Where a signal lead enters a motor's encoder cover it must turn through a right angle, be sealed against dust, and pass no pull on to the thin wires inside. The lead has a 6.2 mm jacket and seven 0.8 mm wires, and will be potted in place with epoxy. The cover offers a flat pad, which is the datum, with a 9 mm hole through a wall about 4 mm thick, and two M2 threads 7.9 mm to either side of its centre. An O-ring 9 × 1 lies round the hole. The lead leaves along the pad, square to the line of the screws, and nothing may stand higher than 20 mm. The cover gets up to 90 °C warm. We will order 30,000 a year.

The piece is a small hollow elbow, to be filled with resin. Glass-filled PBT suits it: stiff at 90 °C, so the screws keep the seal pressed. It is moulded, with a core for the upright bore and one slide for the nose.

A neck of 8.9 mm enters the 9 mm hole by 3 mm and centres the bush. Round it, in the foot, runs a groove 0.8 deep and 1.3 wide, which squeezes the 1 mm O-ring by a fifth once the foot meets the pad. The foot is 2.8 thick, so 2 mm remain above the groove, and about 1.2 where the jacket's bore passes over it. Its two ears take the screws beside the seal.

The nose reaches 10.5 mm from the hole's axis. Its 7.2 mm bore leaves 0.4 to 0.5 mm of resin all round the jacket, bonded over most of that length. The upright bore is 6.6 mm, room for the wires to turn down and be buried in resin, so a pull ends there. The bush stands 11 mm above the pad.

The part in CadQuery (millimetres):

```python
"""Encoder bush. A stiff elbow that two screws clamp on the cover, over an O-ring round its neck. Its nose points to +X"""

import cadquery as cq

DRAFT = 1
LEAD_IN = 0.3
COVER_HOLE_D = 2.4
GLAND_DEPTH = 0.8
GLAND_L = 1.3
BUSH_HOLE_D = 9
BUSH_D, BUSH_H, BUSH_ROOF, BUSH_BORE, BUSH_NOSE_D, BUSH_NOSE_L, BUSH_NOSE_BORE, BUSH_LEAD_H = 11, 11, 1.4, 6.6, 9.2, 10.5, 7.2, 5.6
BUSH_FOOT_D = 14
BUSH_FOOT_T = 2.8
BUSH_EAR_W = 5.2
BUSH_SCREW_SPAN = 15.8
BUSH_NECK_L = 3
BUSH_PLAY = 0.1


def ring(outside, bore, length):
    return cq.Workplane("XY").circle(outside / 2).circle(bore / 2).extrude(length)


BUSH_SCREWS = [(0, side * BUSH_SCREW_SPAN / 2) for side in (1, -1)]


def bush_well():
    """The upright bore of the encoder's bush."""
    return (
        cq.Workplane("XY", origin=(0, 0, -BUSH_NECK_L))
        .circle(BUSH_BORE / 2)
        .extrude(BUSH_NECK_L + BUSH_H - BUSH_ROOF, taper=0.6)
    )


def bush_bore():
    """Its bore for the jacket."""
    return (
        cq.Workplane("ZY", origin=(BUSH_NOSE_L, 0, BUSH_LEAD_H))
        .circle(BUSH_NOSE_BORE / 2)
        .extrude(BUSH_NOSE_L, taper=0.6)
    )


neck = (BUSH_HOLE_D - BUSH_PLAY) / 2

body = cq.Workplane("XY").circle(BUSH_D / 2).extrude(BUSH_H, taper=DRAFT).faces(">Z").edges().fillet(0.6)
foot = cq.Workplane("XY").circle(BUSH_FOOT_D / 2).extrude(BUSH_FOOT_T)
ears = cq.Workplane("XY").slot2D(BUSH_SCREW_SPAN + BUSH_EAR_W, BUSH_EAR_W, 90).extrude(BUSH_FOOT_T)
nose = (
    cq.Workplane("YZ", origin=(0, 0, BUSH_LEAD_H))
    .circle(BUSH_NOSE_D / 2)
    .extrude(BUSH_NOSE_L, taper=0.6)
)
spigot = cq.Workplane("XY").circle(neck).extrude(-BUSH_NECK_L).faces("<Z").edges().chamfer(LEAD_IN)

bush = (
    body.union(foot.union(ears))
    .union(nose)
    .union(spigot)
    .cut(ring(2 * (neck + GLAND_L), 2 * neck, GLAND_DEPTH))
    .cut(bush_well())
    .cut(bush_bore())
    .copyWorkplane(cq.Workplane("XY", origin=(0, 0, BUSH_FOOT_T)))
    .pushPoints(BUSH_SCREWS)
    .hole(COVER_HOLE_D)
)

result = bush
```
